One of these lies on each end of a servo motor's stator and keeps the coil heads off the iron. Heights are from the stack's face.

- Stack: 54 mm bore, twelve teeth 7.5 mm wide centred on 0°, 30° and so on, slots from radius 28 to 39.8, open to the bore through mouths 2.8 mm wide. Peg holes of 2.5 mm at radius 41.8, at 90°, 240° and 300°.
- Each tooth gets 27 turns of 0.9 mm wire. Slot liners stand 3 mm out of the stack.
- At the rear, 24 terminal pins, 1 mm thick and 10 mm long with 1.3 mm barbs, hold the wire ends: radius 41.8, at 7.5° and every 15°, feet at 5 mm.
- A connection board rests at 12.5 mm. Its notches, 1.8 mm wide, lie at radius 41.8, at 0°, 90° and 210°.
- Everything is potted afterwards, so resin must get through.
- Housing bore 88 mm. Winding heads up to 150 °C.

Yearly need: 10,000.

Hot wire pulls on thin walls here, so the material is PPS with 40 % glass, which stays stiff at 150 °C. Injection moulding makes the twelve repeated shapes in one shot, and one shape serves both ends.

Over each tooth a crown rises 5 mm, beyond the liners' 3 mm. Its edges are rounded at 2 mm, so that the 0.9 mm wire bends without a kink. Its underside is cored to keep the section thin. A wall of 1.2 mm on the inner side keeps the coil out of the bore.

The outer wall is 2.6 mm thick and centred on the pins' radius. It has a 1 mm hole for each pin, in which the barbs bite. Between the teeth it is only 8.5 mm high, with gaps 5 mm wide for the resin. Twelve pillars carry the board at 12.5 mm, and three studs of 1.5 mm find its notches.

Three unevenly spaced pegs let the insulator go on one way only.

CAD program (CadQuery, mm):

```python
"""End insulator."""

from math import cos, radians, sin, tan
import cadquery as cq

SLOTS = 12
STATOR_BORE = 54
TOOTH_W, SLOT_MOUTH = 7.5, 2.8
SLOT_LIP, SLOT_TOP, SLOT_BOTTOM, SLOT_R = 28, 29, 39.8, 0.75  # along the slot's middle, from the axis
HALF_PITCH = 180 / SLOTS
PEG_D = 2.3
PEG_R = 41.8
PEG_ANGLES = (90, 240, 300)
CUFF = 3  # how far the liner stands out of the stack
PLATE_T, PLATE_D = 1.2, 86.6  # the end insulator's plate
CROWN_R, GUARD_W, GUARD_T, GUARD_H = 2, 8.8, 1.2, 8.5  # on each tooth
FENCE_R, FENCE_T, FENCE_H = 40.5, 2.6, 8.5  # its outer wall, which holds the terminal pins
PILLAR_W, PILLAR_H = 4, 12.5  # on the wall, under the board
STUD_D, STUD_H, STUD_ANGLES = 1.5, 3.2, (0, 90, 210)  # they find the board before the pins do
TERMINAL_D = 1
TERMINAL_Z = 5
TERMINALS_AT = [(k + 0.5) * HALF_PITCH for k in range(2 * SLOTS)]


def polar(radius, angle):
    return radius * cos(radians(angle)), radius * sin(radians(angle))


def slope(length, angle):
    return abs(length) * tan(radians(angle))


PEGS = [polar(PEG_R, angle) for angle in PEG_ANGLES]
TERMINALS = [polar(PEG_R, angle) for angle in TERMINALS_AT]


def slot_side(along, inset=0.0):
    """Half the slot's width at that distance from the axis."""
    return slope(along, HALF_PITCH) - (TOOTH_W / 2 + inset) / cos(radians(HALF_PITCH))


def slot_corners():
    """One slot, about the X axis, open to the bore."""
    half = [
        (STATOR_BORE / 2 - 1, SLOT_MOUTH / 2),
        (SLOT_LIP, SLOT_MOUTH / 2),
        (SLOT_TOP, slot_side(SLOT_TOP)),
        (SLOT_BOTTOM, slot_side(SLOT_BOTTOM)),
    ]
    return [(x, -y) for x, y in half] + half[::-1]


def all_round(body, start=0):
    """Copies of a body about the Z axis, one per slot."""
    shape = body.val()
    return cq.Workplane().polarArray(0, start, 360, SLOTS).eachpoint(lambda loc: shape.moved(loc))


def make_end_insulator():
    inner = STATOR_BORE / 2 + 0.2
    top = CUFF + CROWN_R

    # the wall that keeps the coil out of the bore
    guard = (
        cq.Workplane(origin=(inner + GUARD_T / 2 + 0.05, 0, PLATE_T))
        .rect(GUARD_T, GUARD_W)
        .extrude(GUARD_H, taper=0.7)
        .faces(">Z")
        .edges("|X")
        .chamfer(2)
    )
    # The crown that the wire bends over, beyond the liner's cuff
    crown = (
        cq.Workplane(origin=(inner + 1, 0, PLATE_T))
        .box(FENCE_R - inner - 0.5, TOOTH_W, top - PLATE_T, centered=(False, True, False))
        .edges("|X and >Z")
        .fillet(CROWN_R)
    )
    tooth = guard.union(crown)

    lean = slope(PILLAR_H - PLATE_T, 0.7)
    fence = (
        cq.Workplane("XZ")
        .polyline([
            (FENCE_R - lean, PLATE_T),
            (FENCE_R + FENCE_T + lean, PLATE_T),
            (FENCE_R + FENCE_T, PILLAR_H),
            (FENCE_R, PILLAR_H),
        ])
        .close()
        .revolve(360, (0, 0, 0), (0, 1, 0))
    )
    # the wall is low between its pillars
    low = (
        cq.Workplane(origin=(0, 0, PILLAR_H))
        .polarArray(PEG_R, HALF_PITCH, 360, SLOTS)
        .rect(10, 2 * (slope(PEG_R, HALF_PITCH) - PILLAR_W / 2))
        .extrude(FENCE_H - PILLAR_H, taper=3)
    )
    # gaps for the resin
    gaps = (
        cq.Workplane(origin=(0, 0, FENCE_H))
        .polarArray(PEG_R, HALF_PITCH, 360, SLOTS)
        .rect(6, 5)
        .extrude(4 - FENCE_H, taper=3)
    )
    terminals = (
        cq.Workplane(origin=(0, 0, FENCE_H))
        .pushPoints(TERMINALS)
        .circle(TERMINAL_D / 2)
        .extrude(TERMINAL_Z - FENCE_H)
    )
    fence = fence.cut(low).cut(gaps).cut(terminals)

    slot = (
        cq.Workplane()
        .polyline(slot_corners())
        .close()
        .extrude(PLATE_T)
        .edges("|Z and >X")
        .fillet(SLOT_R)
    )
    plate = (
        cq.Workplane()
        .circle(PLATE_D / 2)
        .circle(inner)
        .extrude(PLATE_T)
        .cut(all_round(slot, HALF_PITCH))
    )

    # the crowns are cored
    cores = (
        cq.Workplane()
        .polarArray((SLOT_TOP + SLOT_BOTTOM) / 2, 0, 360, SLOTS)
        .rect(9, TOOTH_W - 2.6)
        .extrude(CUFF, taper=8)
    )
    pegs = cq.Workplane().pushPoints(PEGS).circle(PEG_D / 2).extrude(-2, taper=3)
    studs = (
        cq.Workplane(origin=(0, 0, PILLAR_H))
        .pushPoints([polar(PEG_R, angle) for angle in STUD_ANGLES])
        .circle(STUD_D / 2)
        .extrude(STUD_H, taper=3)
    )
    return plate.union(fence).union(all_round(tooth)).cut(cores).union(pegs).union(studs)


result = make_end_insulator()
```
